- Lower end of the earthed aluminium can round a breaker's current transformers. Epoxy is cast round the can, with line voltage beyond it: 185 kV impulse across 9.5 to 12 mm.
- Datum: the can's axis and its inner floor, z = 0.
- An inner tube, 85 x 91 mm, and an outer jacket, 190 x 196 mm, stand on the floor. The jacket has four countersunk M4 holes at z = 7.5, at 45° to the x axis.
- An earthing tube of 18 mm ends at x = 53, z = -4. It carries 31.5 kA for 0.25 s if the epoxy fails.
- Four ring windings, 100 x 188 mm and about 40 kg together, stand above on a rubber pad. Their twelve leads must gather and enter the tube.
- The jacket goes on last, when no heat is allowed.
- 900 a year.

A sharp edge toward the epoxy would raise the field there, so the outer face is rounded with 6 mm at the bore and 8 mm at the rim. That asks for a solid floor, 10 mm thick, and not for sheet. I turn it from a sawn ring of 5083, which welds well to the inner tube and the earthing tube.

A rim 15 mm high holds the windings off the floor. Inside its 144 mm bore the leads have room to run to the tube; the bore's edges are rounded with 2 mm.

The same rim closes the can cold. At 189.8 mm it lets the jacket slip over with 0.1 mm all round, and four M4 threads at half its height take the screws. They end blind 11 mm short of the lead room, so no chips or screw points reach the wires.

The part in CadQuery (millimetres):

```python
"""Screen base. The lower end of the earthed can round the cores; z = 0 is its outer face. Its rim holds the windings clear of the lead tube's mouth."""

import cadquery as cq

CT_D = 220
CT_BORE = 66
CT_COVER = 12
CT_BORE_COVER = 9.5
SCREEN_BORE, SCREEN_D = CT_BORE + 2 * CT_BORE_COVER, CT_D - 2 * CT_COVER
SCREEN_T = 3
SCREEN_END = 10
SCREEN_ROUND = (6, 8)
LEAD_ROOM, JACKET_PLAY = (144, 15), 0.2  # the leads gather inside that rim, under the windings: diameter, height
SCREEN_SCREWS = 4
LEAD_X = 53
LEAD_D = 18


def screen_screws(z):
    """Places round the jacket, with their z outward."""
    return [
        cq.Location((0, 0, 0), (0, 0, 1), 360 * (k + 0.5) / SCREEN_SCREWS) * cq.Location((SCREEN_D / 2, 0, z), (0, 1, 0), 90)
        for k in range(SCREEN_SCREWS)
    ]


bore, outside, room, top = SCREEN_BORE / 2, SCREEN_D / 2, LEAD_ROOM[0] / 2, SCREEN_END + LEAD_ROOM[1]
rim = outside - SCREEN_T - JACKET_PLAY / 2
inner_round, outer_round = SCREEN_ROUND

base = (
    cq.Workplane("XZ")
    .moveTo(bore + inner_round, 0)
    .lineTo(outside - outer_round, 0)
    .tangentArcPoint((outer_round, outer_round))
    .lineTo(outside, SCREEN_END)
    .lineTo(rim, SCREEN_END)
    .lineTo(rim, top - 1)
    .lineTo(rim - 1, top)
    .lineTo(room + 2, top)
    .tangentArcPoint((-2, -2))
    .lineTo(room, SCREEN_END + 2)
    .tangentArcPoint((-2, -2))
    .lineTo(bore, SCREEN_END)
    .lineTo(bore, inner_round)
    .tangentArcPoint((inner_round, -inner_round))
    .close()
    .revolve(360, (0, 0, 0), (0, 1, 0))
)

base = base.cut(cq.Workplane("XY").moveTo(LEAD_X, 0).circle(LEAD_D / 2).extrude(SCREEN_END))
for screw in screen_screws(SCREEN_END + LEAD_ROOM[1] / 2):
    base = base.cut(cq.Workplane(cq.Plane(screw)).circle(4 / 2).extrude(-SCREEN_T - 12))

result = base
```
